- Ties the two upright cheeks of a drone's leg bracket to each other and to the hub plate above them.
- The cheeks are 2 mm thick, with inner faces 22 mm apart. Each has a 2.7 mm hole for an M2.5 x 6 screw, 3.97 mm below the hub plate's underside.
- Midway between the cheeks, an M3 x 8 screw comes down through the 2 mm hub plate.
- The hinge of the swinging leg needs the space from 10 mm below the hub plate.
- Worst load: a 3 g landing levers the bracket against the hub's edge and pulls up to 107 N on one M3 screw.
- Screws are undone for repairs.
- 12,000 a year.

The part needs three threads and flat faces, which square bar already offers. I saw 6061-T6 bar of 5/16 in (7.938 mm), face it to 22 mm, then drill, tap and tumble it. A mould would gain nothing: plastic would need inserts for these threads.

Half the bar's width is 3.97 mm, so with its end holes on the cheeks' holes, its top face lies flat against the hub plate.

Each end is tapped M2.5 for 5 mm; the screw enters 4 mm. The M3 cross hole goes right through at mid-length, and its screw gets 6 mm of thread for the 107 N pull. The end drillings stop about 2.4 mm short of the cross hole, so the threads do not meet.

The post is symmetric end for end, so only its cross hole has to be lined up with the hub plate's screw.

CAD program (CadQuery, mm):

```python
"""Bracket post, drawn standing on one end. In use it lies level between the cheeks; the cross hole takes the screw through the hub plate."""

from math import radians, tan
import cadquery as cq

M25, M3 = 2.5, 3
PITCH = {M25: 0.45, M3: 0.5}
DRILL_POINT = 118
GAP = 22
POST_W = 7.938  # 5/16 in square bar
POST_TAP_DEPTH, POST_DRILL_DEPTH = 5, 6.5


def tapped_hole(size, depth, drilled):
    """The room of a blind tapped hole that goes down from z = 0."""
    core = (size - PITCH[size]) / 2
    point = core / tan(radians(DRILL_POINT / 2))
    return (
        cq.Workplane("XZ")
        .polyline([(0, 0), (0, -drilled - point), (core, -drilled), (core, -depth), (size / 2, -depth), (size / 2, 0)])
        .close()
        .revolve(360, (0, 0), (0, 1))
    )


hole = tapped_hole(M25, POST_TAP_DEPTH, POST_DRILL_DEPTH)
post = (
    cq.Workplane("XY")
    .box(POST_W, POST_W, GAP, centered=(True, True, False))
    .cut(hole.translate((0, 0, GAP)))
    .cut(hole.rotate((0, 0, 0), (1, 0, 0), 180))
    .faces("<Y")
    .workplane(centerOption="CenterOfMass")
    .hole(M3)
)

result = post
```
